Design the link that steadies the top of a toy's right leg. It swings through 41°, up to 70 times a minute, and takes up to 0.7 N along its length.

All distances are outward from the toy's middle plane.
- Pivot: a 4.4 mm post on a face at 13.2 mm. A springy barb on the post catches whatever turns on it at 19.65 mm.
- Leg: a 2.8 mm pin, 12.2 mm from the post's axis, standing out from 18.3 to 21.3 mm. Inside that, the leg's end fills a circle of 2.5 mm radius round the pin, from 11.4 to 18.3 mm. From there the leg's arm, 5 to 7 mm wide, runs down toward the hip at 15.3 to 18.3 mm, at 63° to 107° to the link.
- A jaw passes close in front of the post. Its inner face is at 15.7 mm, with a 7.6 mm notch round the post.

The buyer fits the link by hand over post and pin together, and takes it off again. It runs dry. The quantity is 100,000 a year.

The leg's end fills the inner levels at the pin, so the link can't be flat. It starts as a 1.2 mm plate beside the post at 13.5 mm, below the jaw's level, steps outward 5 to 7 mm along the arm, and ends in an eye at 18.5 to 19.7 mm, outside the leg.

That offset of 5 mm bends the plate: 0.7 N × 5 mm = 3.5 N mm. On a section 5.8 mm wide and 1.2 mm thick this is 2.5 MPa, well within ABS.

The hub is 7.2 mm across, inside the jaw's notch, and runs from 13.5 to 19.5 mm. Its length keeps the link from cocking, and the post's barb holds it with 0.45 mm of float. Both bores have 0.25 mm of play and a chamfered mouth, so the link drops over post and pin in one move.

The step leans by 3°, so the piece leaves a two-part injection mould without slides.

The part in build123d (millimetres):

```python
"""Rocker. The origin is on the post's axis in the toy's middle plane; outward is +z until the last line mirrors the part, then -z."""

import math
from build123d import *

WALL = 1.2
DRAFT = 1.0
FINE_DRAFT = 0.5  # ribs, posts and bores
PLAY = 0.25  # running fits, on the diameter
FLOAT = 0.1  # end float
LEAD_IN = 0.3
ROCKER_LENGTH = 12.2


def polar(length, angle, origin=(0, 0)):
    return (origin[0] + length * math.cos(math.radians(angle)), origin[1] + length * math.sin(math.radians(angle)))


def bearing(a, b):
    return math.degrees(math.atan2(b[1] - a[1], b[0] - a[0]))


def turned(point, angle, origin=(0, 0)):
    return polar(math.hypot(*point[:2]), bearing((0, 0), point) + angle, origin)


POST_D = 4.4
LEG_ARM_Z = 18.3
LEG_PIN_D = 2.8
JAW_IN_Z = 13.5
JAW_BOSS_D = 7.0
JAW_BOSS_Z = 19.5
ROCKER_STEP, STEP_LEAN = ((5.0, -2.9), (7.3, 2.9)), 3
ROCKER_EYE = [(5.6, -2.8), (11, -3.2, 3), (15.3, -1.8, 2.4), (14.7, 2.9, 2.4), (7.9, 2.8)]
EYE_Z = LEG_ARM_Z + 2 * FLOAT


def sketch(shape, z=0.0, inset=0.0, plane=Plane.XY):
    """A circle or an outline with round corners at height z of the plane, drawn in by inset."""
    plane = plane.offset(z)
    if isinstance(shape, tuple):
        return Face(Wire.make_circle(shape[2] / 2 - inset, plane.shift_origin(plane.from_local_coords(shape[:2]))))
    if sum(a[0] * b[1] - a[1] * b[0] for a, b in zip(shape, shape[1:] + shape[:1])) < 0:
        shape = shape[::-1]
    points, corners = [Vector(*corner[:2]) for corner in shape], []
    for k, point in enumerate(points):
        come, go = (point - points[k - 1]).normalized(), (points[(k + 1) % len(points)] - point).normalized()
        turn = math.atan2(come.cross(go).Z, come.dot(go))
        inward = Vector(0, 0, 1).cross(come + go).normalized()
        point += inward * (inset / math.cos(turn / 2))
        if len(shape[k]) > 2 and shape[k][2]:
            radius = max(shape[k][2] - math.copysign(1, turn) * inset, 0.2)
            leg, rise = radius * math.tan(abs(turn) / 2), math.copysign(radius / math.cos(turn / 2) - radius, turn)
            corners.append([plane.from_local_coords(p) for p in (point - come * leg, point + inward * rise, point + go * leg)])
        else:
            corners.append([plane.from_local_coords(point)])
    edges = []
    for corner, following in zip(corners, corners[1:] + corners[:1]):
        edges += [Edge.make_three_point_arc(*corner)] if len(corner) > 1 else []
        edges.append(Edge.make_line(corner[-1], following[0]))
    return Face(Wire(edges))


def drafted(shape, root, tip, draft=DRAFT, inset=0.0, plane=Plane.XY):
    """The shape extruded from root to tip, where it is smaller by the draft."""
    foot = sketch(shape, root, inset, plane)
    if not draft:
        return Solid.extrude(foot, plane.z_dir * (tip - root))
    return Solid.make_loft([foot.outer_wire(), sketch(shape, tip, inset + taper(tip - root, draft), plane).outer_wire()], ruled=True)


def taper(length, draft=DRAFT):
    return abs(length) * math.tan(math.radians(draft))


def boss(*sizes, **more):
    add(drafted(*sizes, **more))


def pocket(*sizes, **more):
    add(drafted(*sizes, **more), mode=Mode.SUBTRACT)


def lead_in(shape, mouth, way, size=LEAD_IN):
    """Chamfers the mouth of a hole that runs from there along z, the given way."""
    pocket(shape, mouth, mouth + way * size, 45, -size)


def rectangle(x0, x1, y0, y1, radius=0):
    return [(x0, y0, radius), (x1, y0, radius), (x1, y1, radius), (x0, y1, radius)]


def placed(shape, angle, origin=(0, 0)):
    """The circle or outline turned about its origin and moved."""
    return (*turned(shape, angle, origin), *shape[2:]) if isinstance(shape, tuple) else [placed(corner, angle, origin) for corner in shape]


def handed(part, side):
    return part if side > 0 else part.mirror(Plane.XY)


def past_step(angle, start, z0, z1):
    """All that lies beyond the rocker's leaning step, from start behind its near face."""
    (x0, y0), (x1, y1) = ROCKER_STEP
    beyond = placed(rectangle(start, 14, -6, 13), bearing((x0, y0), (x1, y1)) - 90, (x0, y0))
    return drafted(placed(beyond, angle), z0, z1, STEP_LEAN)


def rocker_arm(angle):
    """Boss on the post, and a cranked arm to the eye that takes the leg's pin."""
    strip = placed(rectangle(0, ROCKER_LENGTH, ROCKER_STEP[0][1], ROCKER_STEP[1][1]), angle)
    top = EYE_Z + WALL
    boss((0, 0, JAW_BOSS_D + 0.2), JAW_IN_Z, JAW_BOSS_Z - LEAD_IN)
    boss((0, 0, JAW_BOSS_D), JAW_BOSS_Z - LEAD_IN, JAW_BOSS_Z, 45)
    add(drafted(strip, JAW_IN_Z, JAW_IN_Z + WALL, FINE_DRAFT) + (drafted(strip, JAW_IN_Z, top, FINE_DRAFT) & past_step(angle, 0, JAW_IN_Z, top)) - past_step(angle, WALL, JAW_IN_Z, top))
    boss(placed(ROCKER_EYE, angle), EYE_Z, top, 0)
    for hole, mouth, end, draft in (((0, 0, POST_D + PLAY), JAW_IN_Z, JAW_BOSS_Z, FINE_DRAFT), ((*polar(ROCKER_LENGTH, angle), LEG_PIN_D + PLAY), EYE_Z, top, 0)):
        pocket(hole, mouth, end, draft)
        lead_in(hole, mouth, 1)


with BuildPart() as rocker:
    rocker_arm(0)

result = handed(rocker.part, -1)
```
